In a robot's sack gripper, this plate comes down on the sack and holds it still during the swing, with 480 N at up to 400 mm/s. It hangs under a press ram's end, 44 by 110 mm, with M8 threads at (±15, ±48) from the middle and the long side along the sack; sacks are up to 650 long and 380 wide, the gripper's side walls stand 217 mm to each side of the middle, and above the ram's lower face 30 mm are free. It rubs on dusty paper sacks of food and feed, and 300 are needed a year.

A soft sack should be held over much of its length, so the plate is 480 mm long and 220 wide, well inside the side walls. The ram supports only the middle 110 mm, which leaves 185 mm overhanging at each end.

Flat 2.5 mm sheet would bend there by nearly 3 mm under the press. Both long edges are therefore turned up to 28 mm. That makes a shallow channel with about a hundred times the stiffness lengthwise, which alone would keep the ends within 0.1 mm. But the ram holds only the middle 44 mm of the width, and the flat sheet between it and the flanges still bends, so the ends give by about 1 mm, which a soft sack takes up. The flanges fit under the 30 mm limit. They point away from the sack, so it meets rounded bends along the sides and no cut edge there. The two ends press on longer sacks as well, where square cut edges could tear the paper, so their lower edges are rounded to 1 mm, and the rounding runs on up the outside of the bends.

Stainless 304 needs no paint that could rub off on food sacks. The blank and its four 9 mm holes are laser-cut, the ends' lower edges are ground round, and two bends finish it. The screws' heads stand proud on the sack's side, since sheet this thin cannot sink them.

CAD program (CadQuery, mm):

```python
"""Press plate: x across the sack, y along it, z up. The sack's side is z = 0; the ram's lower face lies on the sheet's top, z = 2.5."""

import cadquery as cq

SIDES = (1, -1)
CLEAR = {8: 9}
PLATE = (220, 480, 28)
THICK = 2.5

PRESS_SCREWS = [(15 * sx, 48 * sy) for sx in SIDES for sy in SIDES]
PRESS_X, PRESS_Y = PLATE[0] / 2 - 2 * THICK, PLATE[1] / 2

END_ROUND = 1  # on the ends' lower edges, which press on longer sacks; it runs on up the outside of the bends

outside, inside, height = PRESS_X + 2 * THICK, PRESS_X + THICK, PLATE[2]

# The sheet with both flanges bent up, at an inner radius of one thickness
plate = (
    cq.Workplane("XZ")
    .moveTo(-PRESS_X, 0)
    .lineTo(PRESS_X, 0)
    .tangentArcPoint((outside, 2 * THICK), relative=False)
    .lineTo(outside, height)
    .lineTo(inside, height)
    .lineTo(inside, 2 * THICK)
    .tangentArcPoint((PRESS_X, THICK), relative=False)
    .lineTo(-PRESS_X, THICK)
    .tangentArcPoint((-inside, 2 * THICK), relative=False)
    .lineTo(-inside, height)
    .lineTo(-outside, height)
    .lineTo(-outside, 2 * THICK)
    .tangentArcPoint((-PRESS_X, 0), relative=False)
    .close()
    .extrude(PRESS_Y, both=True)
)

plate = plate.edges("|X and <Z").fillet(END_ROUND)

plate = (
    plate.faces("<Z")
    .workplane(origin=(0, 0, 0))
    .pushPoints(PRESS_SCREWS)
    .hole(CLEAR[8])
)

result = plate
```
